- Face of a water temperature gauge, 40 to 120 °C, lit from behind round its edge.
- Datum: centre of the rear face; x right, y up, angles from +x.
- Pointer: Ø3.6 hub through the centre, tip at radius 20.5. It stands at 135° for 40 °C. At 50, 60, 70 and so on to 120 °C it has turned clockwise from there by 9, 23, 39, 56, 69, 78, 85 and 90°.
- Two Ø1.2 stop pins, to be riveted in at (±12.17, 9.20).
- Two 2.2 mm screws at (±7.2, −7.2) hold it on a flat steel can, Ø27.8.
- Case bore Ø58.4. A mask above hides everything outside Ø44.
- Lamplight must pass between dial and case.
- −20 to 70 °C, shaken. 50,000 a year.

At this volume a progressive die can pierce, mark and blank the dial in one run. I choose 0.5 mm aluminium 5052-H32, painted white: it coins cleanly, and it does not disturb a magnetic movement.

The outside is Ø53. That leaves a 2.7 mm ring for the light, while the edge stays well behind the Ø44 mask. The centre hole is Ø5, so the pointer's hub has 0.7 all round. Screw holes are 2.4, and the stop pins' holes 1.3.

The ticks stand where the pointer does, so they crowd together towards hot. Every 20 °C has a long tick of 3.5 mm, and the steps between have 1.5 mm ones. They end at radius 21, just past the pointer's tip and inside the mask.

Each tick is a groove only 0.2 deep, with sloping sides and a ridge behind. The ridges start beyond radius 17, clear of the can, so the dial still lies flat.

With white paint alone the face could hardly be read: the ticks would come out white on white, and no figure would say which temperature is which. So I have a black pad print put over the white paint: the ticks, and the figures 40, 80 and 120, 2.5 mm high, centred at radius 11.5 in line with their ticks. The dial is printed before the stop pins are riveted in, as they would stand in the pad's way.

CAD program (CadQuery, mm):

```python
"""Dial, painted white; its ticks and the figures 40, 80 and 120 are then printed black."""

from math import cos, radians, sin
import cadquery as cq

PILLAR_GRID = 14.4
PIN_HOLE = 1.3
PIN_D = 1.2
DIAL_D, DIAL_T, DIAL_HOLE, SCREW_HOLE = 53, 0.5, 5, 2.4
SCALE = [0, 9, 23, 39, 56, 69, 78, 85, 90]  # the pointer's degrees each 10 C from 40 to 120, with a sender of 281 to 22 ohm
SCALE_R, TICK_DEPTH = 21, 0.2
LONG_TICK, SHORT_TICK = (3.5, 0.5), (1.5, 0.5)  # at the bottom of the groove
SWEEP = 96
STOP_R = 15.2
POINTER_W = 1.4
REST = 90 + SWEEP / 2  # the pointer's angle at the cold stop


def polar(r, angle):
    return r * cos(radians(angle)), r * sin(radians(angle))


PILLARS = [(x * PILLAR_GRID / 2, y * PILLAR_GRID / 2) for x, y in ((-1, 1), (-1, -1), (1, -1), (1, 1))]
SCREWS = [(x, y) for x, y in PILLARS if y < 0]
STOP = [a + b for a, b in zip(polar(STOP_R, REST), polar((POINTER_W + PIN_D) / 2, REST + 90))]
STOPS = [(STOP[0], STOP[1]), (-STOP[0], STOP[1])]
MARKS = [(90 + SCALE[-1] / 2 - swing, *(SHORT_TICK if k % 2 else LONG_TICK)) for k, swing in enumerate(SCALE)]


def tick(angle, length, width):
    return (
        cq.Workplane("XY", origin=(0, 0, -TICK_DEPTH))
        .rect(length, width)
        .workplane(offset=TICK_DEPTH)
        .rect(length + 2 * TICK_DEPTH, width + 2 * TICK_DEPTH)
        .loft(ruled=True)
        .translate((SCALE_R - length / 2, 0, 0))
        .rotate((0, 0, 0), (0, 0, 1), angle)
    )


dial = (
    cq.Workplane("XY")
    .circle(DIAL_D / 2)
    .circle(DIAL_HOLE / 2)
    .extrude(DIAL_T)
    .cut(cq.Workplane("XY").pushPoints(SCREWS).circle(SCREW_HOLE / 2).extrude(DIAL_T))
    .cut(cq.Workplane("XY").pushPoints(STOPS).circle(PIN_HOLE / 2).extrude(DIAL_T))
)
for mark in MARKS:  # a coined tick is a groove, with its ridge behind
    ridge = tick(*mark)
    dial = dial.union(ridge).cut(ridge.translate((0, 0, DIAL_T)))

result = dial
```
